Two wheel axles of a small robot are held by clamps, and this part carries both clamps across the floor of a welded aluminium box with walls 361 mm apart inside. Measured from the floor's middle, each clamp's 44 x 42 mm base sits 26 mm up and 156.5 mm to the side, with M5 screws from below on 30 x 24 mm and two 4 mm dowels 30 mm apart; under each dowel and the two screws beside it the floor has a 12 x 36 mm slot; an inertial sensor sits at the centre on two M3 screws, 44 mm apart across the robot. A wheel stands 232.5 mm to each side and can push up with 950 N, the two axles must lie in one line after welding, and 200 are needed a year.

Line and stiffness decide this part. It is a channel of 3 mm 5052, laser-cut and folded, 70 mm wide, with legs that reach the floor 26 mm below its top. At 358 mm long it leaves 1.5 mm at each wall for fitting and welding.

The worst wheel load acts 52 mm outside the wall: 950 × 52 = 49 N m. The weakest place is beside the two 42 x 84 mm windows, where two angles of 14 x 26 mm remain with a section modulus of about 910 mm³. That gives 54 MPa, without counting the floor. The windows save about 55 g.

Welding pulls sheet out of line, so the four dowel holes are reamed afterwards, in one jig. The model shows them finished: the laser must cut them only 3 mm wide, and the jig guides a 3.8 mm drill before the reamer. That lines the axles up as seen from above. Their height and tilt follow the channel's top, which must be checked with a straightedge after welding, and shimmed under a clamp where it is out. The screw holes are 5.5 mm wide and leave the aiming to the dowels. Pressed-in nuts hold the sensor.

The model, in CadQuery:

```python
"""Axle channel. The origin is the middle of its top face, 26 mm above the floor. The dowel holes of both clamps, drawn finished, are reamed in one jig after welding, from below through the floor's slots, which puts the axles in line as seen from above."""

import cadquery as cq

TRACK = 465
SHEET = 1.5
THICK = 3
CLEAR = {3: 3.4, 4: 4.5, 5: 5.5, 6: 6.6, 8: 9}  # clearance holes
CLINCH = {3: (4.2, 6.3, 1.5), 4: (5.4, 7.9, 2), 5: (6.4, 8.7, 2)}  # self-clinching nuts: shank, body, height
HALF = 184
FLOOR = 85
SET_IN = 2
TUB_HALF = HALF - SET_IN
TUB_FLOOR, TUB_INSIDE = FLOOR + SHEET, TUB_HALF - SHEET
TYRE_D = 260
AXLE_Z = TYRE_D / 2
AXLE_FLATS = 17
FLATS_END = -55
CLAMP = (44, 42)
CLAMP_SCREWS = (30, 24)
CLAMP_SCREW = 5
CLAMP_LOWER = (9, 10)
DOWEL, DOWEL_SPREAD = (4, 10), CLAMP_SCREWS[0]
CLAMP_Y = TRACK / 2 + FLATS_END - CLAMP[1] / 2
CHANNEL_W, CHANNEL_TOP, CHANNEL_WINDOW, CHANNEL_WINDOW_Y = 70, AXLE_Z - AXLE_FLATS / 2 - CLAMP_LOWER[0], (42, 84), 80
UNITS = {
    "Inertial unit": ((0, 0), (40, 56, 20), (3, 0, 44), {"board": (0, 0)}),
}


def grid(dx, dy, at=(0, 0)):
    """The corners of a rectangle, anticlockwise; two points if one spread is 0."""
    return list(dict.fromkeys((at[0] + i * dx / 2, at[1] + j * dy / 2) for i, j in ((-1, -1), (1, -1), (1, 1), (-1, 1))))


def unit_screws(name):
    at, _, (_, dx, dy), _ = UNITS[name]
    return grid(dx, dy, at)


CLAMP_BOLTS = [p for s in (-1, 1) for p in grid(*CLAMP_SCREWS, (0, s * CLAMP_Y))]
CLAMP_DOWELS = [p for s in (-1, 1) for p in grid(DOWEL_SPREAD, 0, (0, s * CLAMP_Y))]

leg = CHANNEL_TOP - TUB_FLOOR
length = 2 * (TUB_INSIDE - SHEET)

inside = (
    cq.Workplane("XY", origin=(0, 0, -THICK))
    .rect(CHANNEL_W - 2 * THICK, length)
    .extrude(-leg)
    .edges("|Y and >Z")
    .fillet(THICK)
)
windows = (
    cq.Workplane("XY")
    .pushPoints([(0, s * CHANNEL_WINDOW_Y) for s in (-1, 1)])
    .rect(*CHANNEL_WINDOW)
    .extrude(-2 * THICK)
    .edges("|Z")
    .fillet(12)
)
channel = (
    cq.Workplane("XY")
    .rect(CHANNEL_W, length)
    .extrude(-leg)
    .edges("|Y and >Z")
    .fillet(2 * THICK)
    .cut(inside)
    .cut(windows)
    .faces(">Z")
    .workplane(origin=(0, 0, 0))
    .pushPoints(CLAMP_BOLTS)
    .hole(CLEAR[CLAMP_SCREW])
    .pushPoints(CLAMP_DOWELS)
    .hole(DOWEL[0])
    .pushPoints(unit_screws("Inertial unit"))
    .hole(CLINCH[3][0])
)

result = channel
```
